Two servos share the work of lifting a robot's arm. Each wears one of these gears on its output horn, and the two mesh 1:1 at 32 mm between axes. Datum: the horn's face.

- Horn: 26 mm across, centring bore 8 mm and 1.5 mm deep, eight M2.5 threads on a 22 mm circle.
- A fixed 8 mm hardened pin comes in from the far side, to 2.5 mm from the datum. It must take the tooth forces, so that the servo's shaft doesn't. The bearing is a drawn-cup needle type, 8 x 12 x 8 mm.
- On one of the two, an arm plate with a 15.1 mm centring hole lies 9 mm from the datum. The horn's screws pass through it as well.
- Torque: 3.3 N m lasting, 10 N m at stall.
- Twenty a year, greased, indoors.

Equal speeds at 32 mm centres give 32 teeth each at module 1. At stall the teeth carry 10 / 0.016 = 625 N. Over a 5.5 mm face that is about 625 / (5.5 x 1 x 0.36) = 315 MPa at the root, too much for plastic or aluminium. So the gear is steel C45: turned, hobbed, and hardened at the teeth.

The needle bearing sits inside the gear, from 2 to 10 mm above the horn. The teeth lie from 3 to 8.5 mm, within its length, so their force meets the pin without tilting the gear.

A 27 mm hub runs on both sides of the teeth. It stays below their roots, which leaves the hob free to run out, and it seats the eight screw heads. Short spigots centre the gear in the horn's 8 mm bore and the arm plate's 15.1 mm hole, while the screws only clamp. One gear thus serves both servos.

The model, in CadQuery:

```python
"""Horn gear."""

import math
import cadquery as cq

CLEAR = {2: 2.2, 2.5: 2.7, 3: 3.4, 4: 4.5, 5: 5.5, 6: 6.6}
LEAD_IN = 0.3
SEAT_PRESS = 0.02
LARGE = dict(ring=22, pilot=8)
PILOT_L = 1.2
NEEDLE_BEARING = (8, 12, 8)
NEEDLE_SUNK = 0.2
MODULE = 1
BACKLASH = 0.1
HORN_TEETH = 32
GEAR_W = 5.5
HORN_GEAR_HUB, HORN_GEAR_L, GEAR_HUB_L, HORN_GEAR_PILOT = 27, 9, 3, 15
NEEDLE_Z = HORN_GEAR_L + PILOT_L - NEEDLE_SUNK - NEEDLE_BEARING[2]  # in the plane of the horn gear's teeth


def turn(profile):
    """Revolves (radius, z) corners about z."""
    return cq.Workplane("XZ").polyline(profile).close().revolve(360, (0, 0, 0), (0, 1, 0))


def spur_gear(teeth, z0, z1):
    """Involute spur teeth of 20 degrees, one of them on +x."""
    pitch = MODULE * teeth / 2
    base, root, tip = pitch * math.cos(math.radians(20)), pitch - 1.25 * MODULE, pitch + MODULE

    def involute(r):
        a = math.acos(min(base / r, 1))
        return math.tan(a) - a

    def half(r):
        return (math.pi * MODULE / 2 - BACKLASH) / (2 * pitch) + involute(pitch) - involute(r)

    def at(r, a):
        return (r * math.cos(a), r * math.sin(a))

    mid, step = (base + tip) / 2, 2 * math.pi / teeth
    profile = cq.Workplane("XY", origin=(0, 0, z0)).moveTo(*at(root, -half(base)))
    for k in range(teeth):
        a = k * step
        profile = (
            profile.lineTo(*at(base, a - half(base)))
            .threePointArc(at(mid, a - half(mid)), at(tip, a - half(tip)))
            .threePointArc(at(tip, a), at(tip, a + half(tip)))
            .threePointArc(at(mid, a + half(mid)), at(base, a + half(base)))
            .lineTo(*at(root, a + half(base)))
            .threePointArc(at(root, a + step / 2), at(root, a + step - half(base)))
        )
    return profile.close().extrude(z1 - z0)


def pilot_profile(d, z, way):
    """The spigot that centres a hub on a horn or in a plate, from the axis outward."""
    r = d / 2 - 0.04
    return [(0, z + way * PILOT_L), (r - LEAD_IN, z + way * PILOT_L), (r, z + way * (PILOT_L - LEAD_IN)), (r, z)]


hub, top = HORN_GEAR_HUB / 2, GEAR_HUB_L + GEAR_W
seat, mouth = (NEEDLE_BEARING[1] - SEAT_PRESS) / 2, HORN_GEAR_L + PILOT_L

body = turn([
    *pilot_profile(LARGE["pilot"], 0, -1),
    (hub, 0),
    (hub, HORN_GEAR_L),
    *pilot_profile(HORN_GEAR_PILOT, HORN_GEAR_L, 1)[::-1],
])
bearing_seat = turn([(0, NEEDLE_Z), (seat, NEEDLE_Z), (seat, mouth - LEAD_IN), (seat + LEAD_IN, mouth), (0, mouth)])
screw_holes = (
    cq.Workplane("XY")
    .polarArray(LARGE["ring"] / 2, 0, 360, 8)
    .circle(CLEAR[2.5] / 2)
    .extrude(HORN_GEAR_L)
)

result = body.union(spur_gear(HORN_TEETH, GEAR_HUB_L, top)).cut(bearing_seat).cut(screw_holes)
```
